- Closes the lower end of a gripper's air cylinder and seats it on the robot's plate.
- Datum: joint face with the body, z 0, upward into the cylinder; angles about its axis; mm.
- Body: 85 outside, 63 H7 cylinder; M4 threads at radius 36, from 30° every 60°; 3 mm dowels 3.5 proud at 0 and 130°.
- Piston, 59 across underneath, must stop at z 4.5.
- Six springs, 10 across, at radius 21.5, standing on z -7.
- Rod tail, 13.9, slides through, down to z -9.5.
- Plate: 60 H7 recess, 3 deep; M5 bolts at radius 36, 60/180/300°; one 5 mm diamond pin at 165 or 345°, or round pins at both if the recess is cut wider and doesn't centre.
- Air passages at radius 35.5, 196.5 and 223.5°, open to the plate or shut. The first also feeds the cylinder just above z 4.5.
- 6.9 bar and springs push it off with 2,340 N.
- 500 a year.

Air and springs push this piece off with 2,340 N, only 390 N for each of six M4 screws, so a 7 mm flange of 7075-T6 is enough. It is turned from both sides, milled, drilled and hard anodised.

The spigot, 62.95 mm across and 4.5 mm high, centres it in the cylinder, carries an O-ring and stops the piston. A shallow slot across the spigot lets air in while the piston lies on it. The springs stand in one turned ring groove, quicker to cut than six pockets. It reaches down level with the flange's underside, and the 2.5 mm register below forms its floor.

That register is 59.96 mm across and left uncoated, for a slip fit in the plate. The 14 mm bore guides the rod's tail and holds its seal. The two air passages end in M3 threads, so a grub screw shuts them when hoses are used. The uneven dowel holes let the base seat one way only.

CAD program (OpenSCAD, mm):

```openscad
// Base.

$fn = 96;
EPS = 0.01;

POCKET_ANGLES = [60, 180, 300];
BREAK = 0.3;  // edge breaks and the lead-ins of holes
LEAD = 0.5;  // lead-ins of seats and slots
SEAT_LEAD = 0.2;  // lead-ins where there is little room
BODY_D = 85;
BORE_D = 63;
BOLT_R = 36;
BOLT_D = 5.5;  // clearance holes for three M5 bolts, ISO 273 medium
BASE_H = 7;
BOSS_H = 2.5;
BOSS_D = 60 - 0.04;  // register, left uncoated: a slip fit in the adapter plate's 60 H7 recess
SPIGOT_D = BORE_D - 0.05;
SPIGOT_H = 4.5;
BASE_HUB_H = 4.1;
WELL_W = 11;  // ring-shaped seat of the springs, and its lead-in
WELL_Z = -7;
WELL_LEAD = 1;
AIR_GAP_W = 10;  // lets air through the spigot while the piston lies on it
AIR_GAP_H = 0.6;
BASE_SCREW_ANGLES = [30:60:330];
BASE_SCREW_ROOM_D = 8;
BASE_SCREW_ROOM_H = 4.4;
BASE_DOWEL_ANGLES = [0, 130];
BASE_DOWEL_PROUD = 3.5;
BASE_DOWEL_HOLE = 3.1;
LOCATOR_ANGLES = [165, 345];
LOCATOR_D = 5;  // H7, for the adapter's ISO 8734 dowels: both without the register, or one diamond pin with it
PORT_ANGLES = [223.5, 196.5];
FEED_R = 35.5;
FEED_PLUG_D = 3;
FEED_THREAD_L = 5.5;
SPRING_R = 21.5;
TUBE_D = 14;
TAIL_SEAL = [TUBE_D, 2, 17.3, 2.5, -1.1];
BASE_SEAL = [60, 1.5, 60.7, 2, 2.1];  // captive on the spigot
PITCH = 0.5;  // M3
CLEARANCE = 4.5;  // M4
DRILL_PAST = 2.5;

r = BODY_D / 2;
spigot = SPIGOT_D / 2;
boss = BOSS_D / 2;
bore = TUBE_D / 2;
foot = -BASE_H - BOSS_H;
inner = SPRING_R - WELL_W / 2;
outer = SPRING_R + WELL_W / 2;

// Corners of an O-ring's groove in a face of diameter d, from below.
function groove(seal, d) =
    let (root = seal[2], width = seal[3], z = seal[4])
    [[d / 2, z - width / 2], [root / 2, z - width / 2], [root / 2, z + width / 2], [d / 2, z + width / 2]];

function reversed(points) = [for (i = [len(points) - 1:-1:0]) points[i]];

// Height of a 118 degree drill point.
function point_length(d) = d / 2 / tan(59);

// The place (x, y, z) in the frame of each of these directions, with x along it.
module around(angles, x = 0, y = 0, z = 0) {
    for (a = angles)
        rotate([0, 0, a]) translate([x, y, z]) children();
}

module downward() {
    rotate([180, 0, 0]) children();
}

// The room of a hole that runs down from z = 0: steps of [diameter, depth], a lead-in and a drill point.
module drilled(steps, lead = BREAK) {
    top = steps[0][0] / 2 + lead;
    last = steps[len(steps) - 1];
    rotate_extrude()
        polygon([
            [0, EPS],
            [top, EPS],
            if (lead > 0) [top, 0],
            for (i = [0:len(steps) - 1]) each [
                [steps[i][0] / 2, i == 0 ? -lead : -steps[i - 1][1]],
                [steps[i][0] / 2, -steps[i][1]]
            ],
            [0, -last[1] - point_length(last[0])]
        ]);
}

module tapped(d, length, lead = BREAK) {
    drilled([[d, length], [d - PITCH, length + DRILL_PAST]], lead = lead);
}

module body_profile() {
    polygon([
        [bore + LEAD, foot], [boss - LEAD, foot], [boss, foot + LEAD], [boss, -BASE_H],
        [r - BREAK, -BASE_H], [r, BREAK - BASE_H], [r, -BREAK], [r - BREAK, 0], [spigot, 0],
        each groove(BASE_SEAL, SPIGOT_D),
        [spigot, SPIGOT_H - SEAT_LEAD], [spigot - SEAT_LEAD, SPIGOT_H],
        [SPRING_R, SPIGOT_H], [SPRING_R, BASE_HUB_H],
        [bore + BREAK, BASE_HUB_H], [bore, BASE_HUB_H - BREAK],
        each reversed(groove(TAIL_SEAL, TUBE_D)),
        [bore, foot + LEAD]
    ]);
}

module well_profile() {
    polygon([
        [inner, WELL_Z], [outer, WELL_Z],
        [outer, SPIGOT_H - WELL_LEAD], [outer + WELL_LEAD, SPIGOT_H],
        [outer + WELL_LEAD, SPIGOT_H + EPS], [inner - WELL_LEAD, SPIGOT_H + EPS],
        [inner - WELL_LEAD, BASE_HUB_H], [inner, BASE_HUB_H - WELL_LEAD]
    ]);
}

module base() {
    difference() {
        rotate_extrude($fn = 360)
            difference() {
                body_profile();
                well_profile();
            }

        // air gap
        around([PORT_ANGLES[1]], spigot - WELL_W / 4, 0, SPIGOT_H - AIR_GAP_H)
            translate([-WELL_W / 2, -AIR_GAP_W / 2, 0])
                cube([WELL_W, AIR_GAP_W, AIR_GAP_H + EPS]);

        // bolts
        around(POCKET_ANGLES, BOLT_R)
            drilled([[BOLT_D, BASE_H + EPS]]);

        // dowels
        around(BASE_DOWEL_ANGLES, BOLT_R)
            drilled([[BASE_DOWEL_HOLE, BASE_DOWEL_PROUD + 1]]);

        // feeds, with threads for their plugs
        around(PORT_ANGLES, FEED_R, 0, -BASE_H)
            downward() tapped(FEED_PLUG_D, FEED_THREAD_L, lead = 0);

        // screws, with room for their heads
        around(BASE_SCREW_ANGLES, BOLT_R, 0, -BASE_H)
            downward() drilled([[BASE_SCREW_ROOM_D, BASE_SCREW_ROOM_H], [CLEARANCE, BASE_H + EPS]], lead = 0);

        // locators
        around(LOCATOR_ANGLES, BOLT_R, 0, -BASE_H)
            downward() drilled([[LOCATOR_D, BASE_H + EPS]]);
    }
}

base();
```
